The drive unit of a friction wheel rides up and down by 3 mm each way on a small vertical ball slide. This part hangs the unit on the slide and limits its stroke.

Datum is the middle of the unit's level underside. Three M3 x 16 screws come down through its 8 mm plate, 7 mm apart in a row 3.5 mm in front of the slide block's face. The slide's block has a vertical face, 40 x 26 mm, centred 20 mm below the datum, with M3 threads, 5 mm deep, at ±14 and ±7 mm. Behind it, the fixed post has two upright slots, 5 wide, 10 long and 5 deep, 23.5 mm either side and 29 mm below, starting 12 mm behind the block's face. At mid-stroke a fixed surface lies 38 mm below the datum. The unit weighs about 8 N. Sixty a year.

An upright plate does all of this: its top edge carries the drive unit, and its back lies on the slide's block. It is milled from 6061, 58 mm wide, 34 high and 7 thick.

The height comes from the room below: 38 mm less 3 mm of stroke leaves 35, so 34 mm clears by 1 mm at the lowest point. The thickness comes from the top edge, where M3 threads, 9 mm deep, run down its middle and keep 2 mm of wall on each side.

Four M3 x 8 screws hold it to the block. Their heads sink flush, leaving 4 mm clamped and 4 mm in the block's thread.

For the stops, two M4 threads at the lower corners take 20 mm screws that reach through into the post's slots. A 4 mm screw in a 10 mm slot moves 3 mm each way, so no separate stop pins are needed.

The model, in build123d:

```python
"""Lift apron. The origin is the middle of the top edge on the front face, level with the datum but 7 in front of the slide block's face; y runs back, z up."""

from math import radians, tan
from build123d import *

PITCH = {2: 0.4, 2.5: 0.45, 3: 0.5, 4: 0.7, 5: 0.8, 6: 1, 8: 1.25}
CLEARANCE = {2: 2.2, 2.5: 2.7, 3: 3.4, 4: 4.5, 5: 5.5, 6: 6.6, 8: 9}
CAP_HEAD = {2: (3.8, 1.5), 2.5: (4.5, 2), 3: (5.5, 2.5), 4: (7, 3), 5: (8.5, 4), 8: (13, 6)}  # ISO 4762: head, key
CENTRE = [(0, 0)]


def grid(first, second):
    return [(a, b) for a in first for b in second]


def square(a, b):
    return grid((-a, a), (-b, b))


def shifted(points, da, db):
    return [(a + da, b + db) for a, b in points]


RIDER_L = 58
APRON_Y, APRON_T, APRON_H = -25, 7, 34
WAY_Z = 68
WAY_HOLES = square(14, 7)
LIFT_STOPS, APRON_BOLTS = grid((-23.5, 23.5), (59,)), grid((-7, 0, 7), (APRON_Y + APRON_T / 2,))
DRIVE_Z = 88


def top(z, points=CENTRE):
    return [Pos(x, y, z) for x, y in points]


def front(y, points=CENTRE):
    return [Pos(x, y, z) * Rot(90, 0, 0) for x, z in points]


def span(width, middle=0):
    return middle - width / 2, middle + width / 2


CUT = Mode.SUBTRACT
DOWN = (Align.CENTER, Align.CENTER, Align.MAX)


def prism(corners, along, ends, mode=Mode.ADD):
    """Extrudes an outline along x, y or z. A corner is (a, b) or (a, b, radius)."""
    plane = {"x": Plane.YZ.offset(min(ends)), "y": Plane.XZ.offset(-max(ends)), "z": Plane.XY.offset(min(ends))}[along]
    with BuildSketch(plane) as outline:
        Polygon(*[corner[:2] for corner in corners], align=None)
        for a, b, radius in (corner for corner in corners if corner[2:] and corner[2]):
            fillet(outline.vertices().sort_by_distance((a, b, 0))[0], radius)
    extrude(outline.sketch, max(ends) - min(ends), dir=plane.z_dir, mode=mode)


def block(x, y, z, radius=0, along="z", mode=Mode.ADD):
    """A box between limits, with the edges along one axis rounded."""
    a, b, ends = {"x": (y, z, x), "y": (x, z, y), "z": (x, y, z)}[along]
    prism([(a[0], b[0], radius), (a[1], b[0], radius), (a[1], b[1], radius), (a[0], b[1], radius)], along, ends, mode)


def hole(places, d, depth):
    with Locations(*places):
        Cylinder(d / 2, depth, align=DOWN, mode=CUT)


def drilled(places, d, depth):
    """A blind hole that ends in the drill's point."""
    hole(places, d, depth)
    with Locations(*[place * Pos(0, 0, -depth) for place in places]):
        Cone(0, d / 2, d / 2 / tan(radians(59)), align=DOWN, mode=CUT)


def tapped(places, m, depth):
    """A blind thread, drilled three pitches deeper."""
    drilled(places, round(m - PITCH[m] + 0.01, 1), depth + 3 * PITCH[m])
    hole(places, m, depth)


def counterbored(places, m, depth, sink):
    hole(places, CLEARANCE[m], depth)
    hole(places, CAP_HEAD[m][0] + (0.5 if m < 5 else 1), sink)


with BuildPart() as part:
    block(span(RIDER_L), (0, APRON_T), (-APRON_H, 0))
    counterbored(front(0, shifted(WAY_HOLES, 0, WAY_Z - DRIVE_Z)), 3, APRON_T, 3)
    hole(front(0, shifted(LIFT_STOPS, 0, -DRIVE_Z)), 4, APRON_T)
    hole(front(0, shifted(LIFT_STOPS, 0, -DRIVE_Z)), 7.5, 3)
    tapped(top(0, shifted(APRON_BOLTS, 0, -APRON_Y)), 3, 9)

result = part.part
```
